In a hand pump, a pair of these ties the lever's socket to the base, side by side. Heights and distances are from the lower pin's centre.

- Lower pin: 8 mm, through a base lug up to 8.1 mm thick. One of the pair lies on each side of it.
- Upper pin: 8 mm, 70 mm away. Both of the pair fit there between two cheeks 11.4 mm apart.
- Motion: the pair leans forward by 5 degrees at the bottom of the stroke and 10 degrees at the top.
- The pump barrel stands in front. Its nearest flat is 17.5 mm forward and its top is 56.4 mm up.
- Load: 7.2 kN pull on the pair at rated load, 8.6 kN when the overload valve opens.
- Outdoor use with little grease.
- 100,000 a year.

The pair must straddle the lug below and lie together above, so each link is joggled by 4.5 mm. Two 5 mm thicknesses make 10 mm between the cheeks, and below they stand 9 mm apart round the lug.

S355 strip is blanked, pierced and bent in the press. The eyes are 18 mm wide with 8.2 mm holes. Between them the link narrows to 14 mm: leaning 10 degrees, its front edge then passes the barrel's top with about 0.5 mm to spare, where the full 18 mm would strike it.

At 8.6 kN each link pulls 4.3 kN, or 61 MPa in the waist. If the pins hold the ends square, each bend also sees half the offset: 4300 × 2.25 / 58.3 = 166 MPa. The sum of 227 MPa is below the steel's 355. The 20 degree bends have 10 mm radii and stay clear of the holes.

CAD program (OpenSCAD, mm):

```openscad
// Link. The two links meet in the socket and spread round the base's lug.

$fn = 96;

LINK_L = 70;
LINK_T = 5;
LINK_EYE = 18;
LINK_WAIST = 14;
JOGGLE = 4.5;
JOGGLE_ANGLE = 20;
JOGGLE_R = 10;
JOGGLE_Z = 19;
PIN_HOLE = 8.2;

JOGGLE_SLOPE = (JOGGLE - (2 * JOGGLE_R + LINK_T) * (1 - cos(JOGGLE_ANGLE))) / sin(JOGGLE_ANGLE);

// points of an arc about centre c, from angle a to angle b
function arc(c, r, a, b) =
    let (n = ceil($fn * abs(b - a) / 360))
    [for (i = [0 : n]) c + r * [cos(a + (b - a) * i / n), sin(a + (b - a) * i / n)]];

module link_outline(length) {
    eye = LINK_EYE / 2;
    waist = LINK_WAIST / 2;
    // the waist runs into the eyes with fillets of the eye's own radius
    fillet_y = waist + eye;
    fillet_z = sqrt(pow(2 * eye, 2) - pow(fillet_y, 2));
    touch = asin(fillet_z / (2 * eye));
    polygon(concat(
        arc([fillet_y, length - fillet_z], eye, 180, 180 - touch),
        arc([0, length], eye, -touch, 180 + touch),
        arc([-fillet_y, length - fillet_z], eye, touch, 0),
        arc([-fillet_y, fillet_z], eye, 0, -touch),
        arc([0, 0], eye, 180 - touch, 360 + touch),
        arc([fillet_y, fillet_z], eye, 180 + touch, 180)
    ));
}

// section of the bent sheet: up one side, down the other
module strip_section() {
    lower = [JOGGLE - JOGGLE_R, JOGGLE_Z];
    upper = [
        LINK_T + JOGGLE_R,
        JOGGLE_Z + (2 * JOGGLE_R + LINK_T) * sin(JOGGLE_ANGLE) + JOGGLE_SLOPE * cos(JOGGLE_ANGLE)
    ];
    polygon(concat(
        [[JOGGLE + LINK_T, -LINK_EYE]],
        arc(lower, JOGGLE_R + LINK_T, 0, JOGGLE_ANGLE),
        arc(upper, JOGGLE_R, 180 + JOGGLE_ANGLE, 180),
        [[LINK_T, upper[1] + LINK_L], [0, upper[1] + LINK_L]],
        arc(upper, JOGGLE_R + LINK_T, 180, 180 + JOGGLE_ANGLE),
        arc(lower, JOGGLE_R, JOGGLE_ANGLE, 0),
        [[JOGGLE, -LINK_EYE]]
    ));
}

module strip() {
    rotate([90, 0, 0])
        linear_extrude(height = 2 * LINK_EYE, center = true)
            strip_section();
}

module blank() {
    rotate([90, 0, 90])
        linear_extrude(height = 2 * LINK_EYE, center = true)
            difference() {
                link_outline(LINK_L);
                for (z = [0, LINK_L])
                    translate([0, z])
                        circle(d = PIN_HOLE);
            }
}

intersection() {
    strip();
    blank();
}
```
